This part closes a toy gearmotor and steadies its last, most heavily loaded gears, which push the output shaft and a gear pin apart with 14 N. Heights are from the seam and x runs from the output axis toward the motor: the base is 24 mm wide from x = -12 to 51.6, its nose rounded to 11.5 mm, with 1.8 mm pilot holes 9 mm deep at x = 21, 7.8 mm to either side. The output shaft, 5.8 mm across, rises to 10.8 mm out of a 12.6 mm recess in its gear, whose floor is at 7.6 mm; the 2 mm pin at x = 11.44 also ends at 10.8 mm, above a gear that ends at 9.2 mm. The motor, 20 mm across, 15 over flats and 25 long, starts at x = 24.44, has collars of 6 and 10 mm, and needs its two leads brought out at x = 46.4, 3 mm to either side. Yearly need: 40,000, for indoor use.

The 14 N acts close under the roof, so the cover must carry most of it. Its output bearing reaches down into the gear's recess to 7.8 mm, which makes it 3.2 mm long in a cover only 11 mm high to its roof. The shaft fills 3 mm of that: 14 / (5.8 x 3) = 0.8 MPa.

The pin needs support above its last gear. A blind boss holds its top 1.5 mm and stands 1 mm proud of the roof, so the pin can't work its way out. Even with all 14 N on it, the pressure is 14 / (2 x 1.5) = 4.7 MPa, which ABS bears.

ABS is moulded with 1.5 mm walls; the bearing, the pin's boss and the motor's cradle open toward the seam. A cross wall, two ribs and the end wall hold the motor by its collars and flat. Screw heads sit in wells, 8.8 mm above the seam, so a 2.2 x 16 mm tapping screw reaches 7.2 mm into the base. Two 2 mm holes let the leads out.

The part in CadQuery (millimetres):

```python
"""Gearbox cover. The gear pin ends in a blind boss, and so is shut in."""

from math import copysign, radians, tan
import cadquery as cq

DRAFT = 0.6
END_PLAY = 0.1
WALL = 1.5
SCREW_CLEAR = 2.4
SCREW_WELL = 4.7
SCREW_BOSS = 4.4
WIRE = 1.2
GEAR_MODULE = 0.5
SMALL_TEETH = 9
LARGE_TEETH = 37
GEAR_CENTRES = GEAR_MODULE * (SMALL_TEETH + LARGE_TEETH) / 2 - 0.06  # closer by half of what the bearings give under load
LAST_WHEEL = (5.3, 9)
GEAR_PIN = 2
OUTPUT_SHAFT = 5.8
GEAR_PLAY = 0.13
OUTPUT_THRUST = 7.6
OUTPUT_BOSS = 8.6
GEARBOX_WIDTH, GEARBOX_HALF = 24, 11
CAN_FLATS = 15
CAN_LENGTH = 25
CAN_NOSE = (6, 1.6)
CAN_TAIL = (10, 2)
CAN_X, CAN_PLAY = GEAR_CENTRES + 13, 0.1
GEARBOX_TAIL = CAN_X + CAN_LENGTH + CAN_TAIL[1] + 0.2
GEARBOX_SCREWS, GEARBOX_SEAT = [(21, -7.8), (21, 7.8)], 8.8
TERMINAL_X, TERMINAL_Y = CAN_X + CAN_LENGTH - 3, 3
SLOPE = tan(radians(DRAFT))


def rod(d, z0, z1, taper=0, points=((0, 0),)):
    """A round boss or core pin from z0 to z1, d across at z0; with taper 1 it narrows by the draft, with -1 it widens."""
    pin = (
        cq.Workplane("XZ")
        .polyline([(0, z0), (d / 2, z0), (d / 2 - taper * SLOPE * abs(z1 - z0), z1), (0, z1)])
        .close()
        .revolve(360, (0, 0, 0), (0, 1, 0))
        .val()
    )
    return cq.Workplane("XY").pushPoints(list(points)).eachpoint(lambda loc: pin.moved(loc))


def screw_well(seat, face, points):
    """The recess for a screw's head, from its seat out to the case's face."""
    return rod(SCREW_WELL, seat, face, -1, points)


def gearbox_body(inset, height):
    face = (
        cq.Sketch()
        .rect(GEARBOX_TAIL + GEARBOX_WIDTH / 2 - 2 * inset, GEARBOX_WIDTH - 2 * inset)
        .vertices("<X")
        .fillet(GEARBOX_WIDTH / 2 - inset - 0.5)
    )
    return (
        cq.Workplane("XY", origin=((GEARBOX_TAIL - GEARBOX_WIDTH / 2) / 2, 0, 0))
        .placeSketch(face)
        .extrude(height, taper=DRAFT)
    )


def gearbox_half():
    """The half above the seam, with the motor's cradle."""
    inside = GEARBOX_HALF - WALL
    bulkhead = (
        cq.Workplane("XY")
        .center(CAN_X - CAN_PLAY - 0.6, 0)
        .rect(1.2, GEARBOX_WIDTH - WALL)
        .extrude(inside + 0.2, taper=-DRAFT)
    )
    ribs = (
        cq.Workplane("XY", origin=(0, 0, CAN_FLATS / 2))
        .pushPoints([(CAN_X + x, 0) for x in (5, 16)])
        .box(1.2, GEARBOX_WIDTH - WALL, inside - CAN_FLATS / 2 + 0.2, centered=(True, True, False))
    )
    # webs that tie the bosses to the walls
    webs = (
        cq.Workplane("XY")
        .pushPoints([(x, y + copysign(WALL, y)) for x, y in GEARBOX_SCREWS])
        .rect(SCREW_BOSS, 2 * WALL)
        .extrude(inside + 0.2, taper=-DRAFT)
    )
    nose = cq.Workplane("YZ", origin=(CAN_X - 3, 0, 0)).circle((CAN_NOSE[0] + CAN_PLAY) / 2).extrude(3)
    tail = (
        cq.Workplane("YZ", origin=(CAN_X + CAN_LENGTH, 0, 0))
        .circle((CAN_TAIL[0] + CAN_PLAY) / 2)
        .extrude(GEARBOX_TAIL + 1 - CAN_X - CAN_LENGTH)
    )
    return (
        gearbox_body(0, GEARBOX_HALF)
        .cut(gearbox_body(WALL, inside))
        .union(bulkhead)
        .union(ribs)
        .union(rod(SCREW_BOSS + 0.6, 0, inside + 0.2, -1, GEARBOX_SCREWS))
        .union(webs)
        .cut(nose)
        .cut(tail)
    )


inside = GEARBOX_HALF - WALL
gear_pin = [(GEAR_CENTRES, 0)]
terminals = [(TERMINAL_X, s * TERMINAL_Y) for s in (1, -1)]

result = (
    gearbox_half()
    .union(rod(4.4, LAST_WHEEL[1] + 3 * END_PLAY, GEARBOX_HALF + 1, points=gear_pin))
    .cut(rod(GEAR_PIN + 0.05, LAST_WHEEL[1], GEARBOX_HALF, points=gear_pin))
    .union(rod(OUTPUT_BOSS, OUTPUT_THRUST + 2 * END_PLAY, inside + 0.2))
    .cut(rod(OUTPUT_SHAFT + GEAR_PLAY, OUTPUT_THRUST, GEARBOX_HALF))
    .union(rod(SCREW_WELL + 2.2, GEARBOX_SEAT - 1.2, inside + 0.2, points=GEARBOX_SCREWS))
    .cut(rod(SCREW_CLEAR + 0.2, 0, GEARBOX_SEAT, 1, GEARBOX_SCREWS))
    .cut(screw_well(GEARBOX_SEAT, GEARBOX_HALF, GEARBOX_SCREWS))
    .cut(rod(WIRE + 0.8, inside, GEARBOX_HALF, points=terminals))
)
```
